- Front cover of a floor scrubber's steering column. It hides a computer, takes knocks from trolleys, and comes off for service.
- Datum: floor, centre line, and the front face of a steel foot plate. Distances run back from that face.
- Inside: a steel column 192 wide. The computer's fan comes to 21 back at 510 to 580 up, its plugs to 33 back at up to 685. Keep 3 mm off steel sides.
- M8 threads: in the foot plate, 85 each side, 226 up; in the column's sides, 48 back at 618 up and 187 back at 972 up.
- A rear housing meets it along a line through 77 back (up to 540 high), 96 (700), 150 (850) and 235 (1,003). It is about 278 wide low down and 310 at the top. Below it, up to 466 high, the clean-water tank's front stands 81 back.
- A scanner looks out below: nothing under 186 up. A sensor panel begins at 1,005.
- At most 54 ahead of the plate.
- 400 a year.

This is a large, curved, knock-resistant cover at 400 a year. Rotational moulding in HDPE suits it: the mould is cheap for its size, and the part comes out as a closed hollow shell with two skins, each 5 mm thick, which is stiff without ribs.

It stands from 190 to 1,003 mm above the floor, so the scanner sees out beneath it. Outside edges have a 7 mm radius, since powder doesn't fill sharp ones evenly.

The room inside starts 99 mm each side of the middle, 3 mm off the steel, and opens by 1° toward the rear so that the part leaves its core. Its front wall leans back with height and still clears fan and plugs by more than 10 mm.

Six screws hold it. Each sits in a dish, with an 11.5 mm hole through both skins for a steel spacer; without that, tightening would crush the hollow. As the skin curves away, the dishes are about 4 mm deep at the lower side screws, 3 mm at the upper ones and only 1 mm at the foot, where the button heads on their 1.5 mm flanges stand about 5 mm proud. A groove runs above the foot, and three small holes lie along each seam.

The model, in FreeCAD:

```python
"""Cowl. The floor is z = 0 and the centre line x = 0; the foot plate's front face is at y = -1190, and +y runs to the rear."""

import FreeCAD as App
import Part
from FreeCAD import Vector
from math import atan2, cos, hypot, radians, sqrt, tan

COVER_WALL = 5
COVER_EDGE = 7
RIM_CHAMFER = 5.5  # round the rooms that hide the steel
COVER_POOL = 1.6
BEVEL = 26  # slope of the walls of shallow recesses
THROAT_DRAFT = 1
MOULD_PLAY = 3  # between a moulded face and the steel that it goes round
NOSE = [(400, -955), (142, -1109, 40)]  # slanted front face of the clean tank
COLUMN_X = 96
THROAT_X = COLUMN_X + MOULD_PLAY
COWL_TOP = 1003
COWL_SEAM = [(-1113, 540, 800), (-1094, 700, 600), (-1040, 850, None), (-955, COWL_TOP, 32)]
COWL_ROWS = [(170, 187, -1227), (260, 171, -1229), (350, 154, -1229), (470, 140, -1229), (620, 136, -1222), (760, 139, -1205), (900, 146, -1180), (1020, 153, -1150)]
COWL_FOOT, COWL_CROWN, COWL_CORNER = 190, 16, 30
COWL_GROOVE = [(250, -3), (259, 6), (267, 6), (276, -3)]  # over the foot band: z, depth
COWL_NOTCH, NOTCH_HALF, NOTCH_DEEP = [(-1124, COWL_TOP), (-1204, COWL_TOP - 80)], 100, 24  # the flat under the sensor panel: y, z
COWL_VENTS, COWL_VENT_D = [(-1129, 545), (-1108, 711), (-1054, 858)], 6  # y, z of the small holes along its seam
COWL_ROOM = [(-1190, 100), (-1190, 560, None), (-1144, 900, None), (-1090, 962, 80), (-1088, 1100)]
COWL_TAPER = 0.06
SIDE_SCREWS = [(158, -1003, 972), (143, -1013, 742), (134, -1142, 618)]
FOOT_SCREW = (85, -1227, 226)
SCREW_DISH = (42, 42, 21, 4)
WAY = {"X": Vector(1, 0, 0), "Y": Vector(0, 1, 0), "Z": Vector(0, 0, 1)}
SIDES = (1, -1)


def outline(corners, inset=0):
    """A wire from corners (u, v) or (u, v, radius), drawn in by inset. A radius of None is as large as its two sides allow."""
    spots = [Vector(c[0], c[1], 0) for c in corners]
    sense = 1 if sum(a.cross(b).z for a, b in zip(spots, spots[1:] + spots[:1])) > 0 else -1
    runs = []
    for k, (corner, at) in enumerate(zip(corners, spots)):
        before, after = at - spots[k - 1], spots[(k + 1) % len(spots)] - at
        a, b = Vector(before).normalize(), Vector(after).normalize()
        turn = atan2(a.cross(b).z, a.dot(b))
        half = tan(abs(turn) / 2)
        radius = corner[2] if len(corner) > 2 else 0
        if radius is None:
            radius = min(before.Length, after.Length) / 2 / half
        at = at + Vector(-a.y - b.y, a.x + b.x, 0) * (sense * inset / (1 + a.dot(b)))
        radius = max(radius - inset * (1 if turn * sense > 0 else -1), 0) if radius else 0
        crown = at + (b - a).normalize() * (radius * (hypot(1, half) - 1)) if radius else None
        runs.append((at - a * (radius * half), crown, at + b * (radius * half)))
    edges = []
    for (start, crown, end), (following, _, _) in zip(runs, runs[1:] + runs[:1]):
        if crown is not None:
            edges.append(Part.Arc(start, crown, end).toShape())
        if (following - end).Length > 1e-6:
            edges.append(Part.makeLine(end, following))
    return Part.Wire(edges)


def oblong(u0, u1, v0, v1, radius=0):
    return [(u0, v0, radius), (u1, v0, radius), (u1, v1, radius), (u0, v1, radius)]


def both_sides(half):
    """The corners of a symmetric outline from those at u > 0."""
    return [*half, *((-c[0], *c[1:]) for c in reversed(half) if c[0])]


def placed(shape, place):
    return shape.transformed(place.toMatrix())


def across(axis, at):
    """The sketch plane across an axis. Across X it shows (y, z), across Z (x, y)."""
    turn = App.Rotation(WAY["Y"], WAY["Z"], WAY["X"], "ZXY") if axis == "X" else App.Rotation()
    return App.Placement(WAY[axis] * at, turn)


def prism(corners, axis, start, end, inset=0):
    """An outline drawn out along an axis."""
    return Part.Face(placed(outline(corners, inset), across(axis, start))).extrude(WAY[axis] * (end - start))


def seat(at, way):
    """A place whose Z points the given way, out of the work."""
    way = Vector(*way).normalize()
    level = WAY["X"] if abs(way.x) < 0.9 else WAY["Y"]
    level = (level - way * way.dot(level)).normalize()
    return App.Placement(Vector(*at), App.Rotation(level, way.cross(level), way, "ZXY"))


def lifted(place, by):
    return place * App.Placement(Vector(0, 0, by), App.Rotation())


def between(rows, at):
    """The values of a table at a place between its rows, on a curve that never overshoots them."""
    k = max(0, min(len(rows) - 2, sum(r[0] <= at for r in rows) - 1))
    step = rows[k + 1][0] - rows[k][0]
    t, values = (at - rows[k][0]) / step, []
    for i in range(1, len(rows[0])):
        rates = [(b[i] - a[i]) / (b[0] - a[0]) for a, b in zip(rows, rows[1:])]
        slopes = [rates[0], *(2 * p * q / (p + q) if p * q > 0 else 0 for p, q in zip(rates, rates[1:])), rates[-1]]
        values.append((1 - t) ** 2 * ((1 + 2 * t) * rows[k][i] + t * step * slopes[k]) + t * t * ((3 - 2 * t) * rows[k + 1][i] + (t - 1) * step * slopes[k + 1]))
    return values


def middle(edge):
    return edge.valueAt(edge.getParameterByLength(edge.Length / 2))


def creases(shape, least=33):
    """The edges at which a shape's faces meet at more than an angle."""
    found = []
    for edge in shape.Edges:
        faces = shape.ancestorsOfType(edge, Part.Face)
        if len(faces) != 2:
            continue
        at = middle(edge)
        a, b = (face.normalAt(*face.Surface.parameter(at)) for face in faces)
        if a.getAngle(b) > radians(least):
            found.append(edge)
    return found


def ease(shape, edges, radius, inset, pool=COVER_POOL):
    """Rounds outside edges of the moulding that is being built on its skin, or chamfers them in the hollow behind it."""
    return shape.makeChamfer(pool, edges) if inset else shape.makeFillet(radius, edges)


def blunt(shape, edges, inset):
    """Chamfers the rims of a moulding's hidden rooms."""
    return shape.makeChamfer(RIM_CHAMFER - inset * (2 - sqrt(2)), sorted(edges, key=lambda e: e.Length, reverse=True))


def throat(corners, root_y, mouth, inset, root):
    """The tool for the room round the steel column, from its side view. Its sides open by their draft toward the mouth, 1 at the rear and -1 at the front."""
    plan = both_sides([(THROAT_X + reach * tan(radians(THROAT_DRAFT)), root_y + mouth * reach) for reach in (-200, 600)])
    tool = prism(corners, "X", -200, 200, -inset).common(prism(plan, "Z", 0, 1500, -inset)).Solids[0]
    return tool.makeFillet(root + inset, creases(tool))


def dish(width, height, radius, depth, inset, slope=BEVEL, above=8):
    """The tool for a shallow recess with sloping walls in a face at z = 0, grown by the wall for the hollow behind it."""
    wires = []
    for z in (-depth - inset, above):
        grow = (z + inset / cos(radians(slope))) / tan(radians(slope))
        r = max(radius + grow, 0.5)
        if width == height == 2 * radius:
            wire = Part.Wire([Part.makeCircle(r)])
        else:
            wire = outline(oblong(-width / 2 - grow, width / 2 + grow, -height / 2 - grow, height / 2 + grow, r))
        wires.append(wire.translated(Vector(0, 0, z)))
    return Part.makeLoft(wires, True, True)


def side_screw(side, k):
    """The face under one of the three screws in each side of the column."""
    x, y, z = SIDE_SCREWS[k]
    return seat((side * x, y, z), (side, 0, 0))


def foot_screw(side):
    x, y, z = FOOT_SCREW
    return seat((side * x, y, z), (0, -1, 0))


def cowl_plan(z, inset):
    """The cowl's outline at a height."""
    (half, front), (half_above, front_above) = between(COWL_ROWS, z), between(COWL_ROWS, z + 1)
    half, front = half - inset * (hypot(1, half_above - half) - 1), front + inset * (hypot(1, front_above - front) - 1)
    side = lambda y: half + (y - COWL_SEAM[0][0]) * COWL_TAPER
    corners = both_sides([(side(-900), -900), (side(front + COWL_CROWN), front + COWL_CROWN, COWL_CORNER), (0, front - 7, 480)])
    return outline(corners, inset).translated(Vector(0, 0, z))


def cowl_groove(inset):
    """The tool for the groove over the foot band."""
    levels = [(z + way * inset * tan(radians(22.5)), depth + inset) for (z, depth), way in zip(COWL_GROOVE, (-1, -1, 1, 1))]
    low, high = levels[0][0], levels[-1][0]
    block = Part.makeBox(600, 300, high - low, Vector(-300, -1300, low))
    return block.cut(Part.makeLoft([cowl_plan(z, depth) for z, depth in levels], True, True))


def cowl_shape(inset):
    profile = [(-1300, COWL_FOOT), (NOSE[-1][1] - 1, COWL_FOOT, 16), *COWL_SEAM, (-1300, COWL_TOP)]
    (y0, z0), (y1, z1) = COWL_NOTCH
    notch = placed(dish(2 * (NOTCH_HALF + NOTCH_DEEP), 400, NOTCH_DEEP + 4, NOTCH_DEEP, inset, 45),
                   lifted(seat((0, y0, z0), (0, z1 - z0, y0 - y1)), NOTCH_DEEP))
    plans = [cowl_plan(z, inset) for z in range(COWL_ROWS[0][0], COWL_ROWS[-1][0] + 1, 85)]
    cowl = Part.makeLoft(plans, True, False, False, 8)
    cowl = cowl.common(prism(profile, "X", 0, 500, inset + 0.5))
    cowl = ease(cowl, [e for e in creases(cowl) if middle(e).x > 1], COVER_EDGE, inset)
    cowl = cowl.cut(throat([*COWL_ROOM, (-800, 1100), (-800, 100)], COWL_ROOM[0][0], 1, inset, 6))
    rims = []
    for edge in creases(cowl):
        at = middle(edge)
        if 1 < at.x < 115 and at.y > COWL_ROOM[0][0] - 10 and (at.z < 900 or at.y > -1110):
            rims.append(edge)
    cowl = blunt(cowl, rims, inset)
    cowl = cowl.fuse(cowl.mirror(Vector(0, 0, 0), WAY["X"])).removeSplitter()
    cowl = cowl.cut([cowl_groove(inset), notch])
    places = [side_screw(side, k) for side in SIDES for k in (0, 2)] + [foot_screw(side) for side in SIDES]
    return cowl.cut([placed(dish(*SCREW_DISH, inset), place) for place in places])


NOSE_Y = COWL_ROOM[0][0]
SPACER_D = 11


def bore(place, d, depth=9):
    return placed(Part.makeCylinder(d / 2, depth + 7, Vector(0, 0, -depth)), place)


def spacer_hole(place, length):
    """The hole for a spacer, from the floor of its screw's dish."""
    return bore(lifted(place, -SCREW_DISH[-1]), SPACER_D + 0.5, length + 3)


def hollow(shape, wall):
    """A moulding as it leaves the mould: one solid between its skin and the face of its hollow."""
    skin, room = (shape(inset).Shells[0] for inset in (0, wall))
    room.reverse()
    return Part.makeSolid(Part.makeCompound([skin, room]))


def cowl_holes():
    holes = [spacer_hole(side_screw(side, k), SIDE_SCREWS[k][0] - SCREW_DISH[-1] - COLUMN_X) for k in (0, 2) for side in SIDES]
    holes += [spacer_hole(foot_screw(side), NOSE_Y - FOOT_SCREW[1] - SCREW_DISH[-1]) for side in SIDES]
    for side in SIDES:
        for y, z in COWL_VENTS:
            x = between(COWL_ROWS, z)[0] + (y - COWL_SEAM[0][0]) * COWL_TAPER
            holes.append(bore(seat((side * x, y, z), (side, 0, 0)), COWL_VENT_D))
    return holes


shell = hollow(cowl_shape, COVER_WALL)

result = shell.cut(cowl_holes())
Part.show(result)
```
